A plunger drive needs its stepper motor mounted beside the screw it turns, with the belt adjustable. The datum is the screw's axis on the housing's rear face, which is 50 wide and 35 high, with M3 threads at ±18 across and ±11 up. Two 19 mm ball bearings end flush with that face, and the plunger's reaction pushes them out of it with 340 N; a motor stalled at full current would make that 1,250 N. The motor is a NEMA 17, 42 square, with a 22 mm pilot and holes 31 apart. It lies above the housing, 43 mm over the axis, with its shaft to the rear. The screw's pulley is 33.6 across and starts 3.5 mm behind the face. A wall stands 25 mm to one side. The yearly number is 2,000.

The plate has two jobs, motor mount and bearing cover, and both lie in one plane, so a flat laser-cut blank does them. I take 2 mm galvanised steel, which leaves 1.5 mm to the pulley.

It measures 45 × 81.5 mm and stays 2.5 clear of the wall. The hole round the screw is 15 mm, so 2 mm of steel laps the bearings' outer rings all round and keeps them in. The section beside that hole sees about 100 N/mm² at 340 N: half the load, 12.6 mm from screws to ring, on 21.5 mm³. A full stall would take it to some 370 and bend it, so the motor must not run into its stops at full current.

The motor's pilot and screws sit in upright slots with 1 mm of travel each way. That tensions the belt without a spring or an idler.

The model, in CadQuery:

```python
"""Metering motor plate. The origin is on the screw's axis, 83 in front of the housing's rear face; z runs to the rear and y points down, so the motor is at -y."""

import cadquery as cq

SIDES = (-1, 1)
NEMA17_PILOT = 22
NEMA17_HOLES = [(a * 15.5, b * 15.5) for a in SIDES for b in SIDES]
PLATE = 2
HEAD_H = 35
HOUSING_END = 83
METER_MOTOR_RISE = 43
METER_PLATE_SCREWS = [(a * 18, b * 11) for a in SIDES for b in SIDES]

bottom, top = -METER_MOTOR_RISE - 22, HEAD_H / 2 - 1

plate = (
    cq.Workplane("XY", origin=(0, (bottom + top) / 2, HOUSING_END))
    .rect(45, top - bottom)
    .extrude(PLATE)
    .edges("|Z")
    .fillet(3)
    .faces(">Z")
    .workplane(origin=(0, 0, 0))
    .hole(15)
    .pushPoints(METER_PLATE_SCREWS)
    .hole(3.4)
)

# The face of a NEMA 17 motor, with 1 mm each way to tension the belt.
plate = (
    plate.pushPoints([(0, -METER_MOTOR_RISE)])
    .slot2D(NEMA17_PILOT + 2.6, NEMA17_PILOT + 0.6, 90)
    .cutThruAll()
    .pushPoints([(x, y - METER_MOTOR_RISE) for x, y in NEMA17_HOLES])
    .slot2D(5.4, 3.4, 90)
    .cutThruAll()
)

result = plate
```
